Once a vacuum interrupter is assembled it is baked and pumped out through a small pipe, which must then be closed for good. Design that pipe as it stays on the interrupter. Heights count outward from the end cap's outer face, on the pipe's axis.

- End cap: 1.9 thick, with a hole of 5.1. The pipe is brazed there in a vacuum furnace.
- A terminal disc, 9 high, has its edge 4 from the axis.
- The terminal bracket lies on that disc. It offers a hole 11 across, which ends at height 22; nothing may stand out of it.
- The closure must hold a vacuum below 0.0133 Pa for the breaker's life, and can't be reached afterwards.
- It must be closed while the pump still runs, without flame or solder.
- 3,000 a year.

Closing it under vacuum and without heat leaves one simple way: pinch it until its walls weld cold. Oxygen-free copper does that well, and the brazing furnace leaves it soft.

The pipe is sawn from tube of 5 with a wall of 0.6. It fits the cap's hole with 0.1 of play for the braze, and starts flush with the cap's inner face. It clears the terminal disc by 1.5.

It stays round up to height 15, and then flattens until its walls meet at height 20. The weld takes the last 2, and ends at height 22. The pinch thus lies well beyond the disc, where the jaws have room, and still stays within the bracket's hole, sheltered from knocks.

Flattened, the tube spreads to π × 4.4/2 + 0.6 = 7.5 wide. In a hole of 11 that leaves about 1.7 at each side.

A flat end 1.4 thick would leak: the two walls together make only 1.2, so in the middle they would stay 0.2 apart. Even at 1.2 they would only touch, and copper welds cold only where it is squeezed hard. So hard, rounded jaws close at height 22 until the tube parts there, and its last 2 thin from 1.2 down to a sharp edge, drawn 0.1 thick.

The part in CadQuery (millimetres):

```python
"""Pumping tube. Pinched off, and so cold-welded shut, once the interrupter is baked and pumped; z = 0 is the cap's outer face."""

import cadquery as cq

PANEL = 1.9
TUBE_D = 5
TUBE_WALL = 0.6
TUBE_OUT = 22


def level(z):
    return cq.Workplane("XY", origin=(0, 0, z))


# The walls meet where the weld begins, and thin along it to the edge where the tube parts
neck, weld, wide, edge = TUBE_OUT - 7, 2, 7.5, 0.1

tube = level(-PANEL).circle(TUBE_D / 2).extrude(PANEL + neck)
taper = (
    level(neck)
    .circle(TUBE_D / 2)
    .workplane(offset=TUBE_OUT - weld - neck)
    .ellipse(wide / 2, TUBE_WALL)
    .loft()
)
pinch = (
    level(TUBE_OUT - weld)
    .ellipse(wide / 2, TUBE_WALL)
    .workplane(offset=weld)
    .ellipse(wide / 2, edge / 2)
    .loft()
)

# Half the section (radius, height) of the bore
bore = (
    cq.Workplane("XZ")
    .polyline([
        (0, -PANEL),
        (TUBE_D / 2 - TUBE_WALL, -PANEL),
        (TUBE_D / 2 - TUBE_WALL, neck),
        (0, TUBE_OUT - weld),
    ])
    .close()
    .revolve(360, (0, 0), (0, 1))
)

result = tube.union(taper).union(pinch).cut(bore)
```
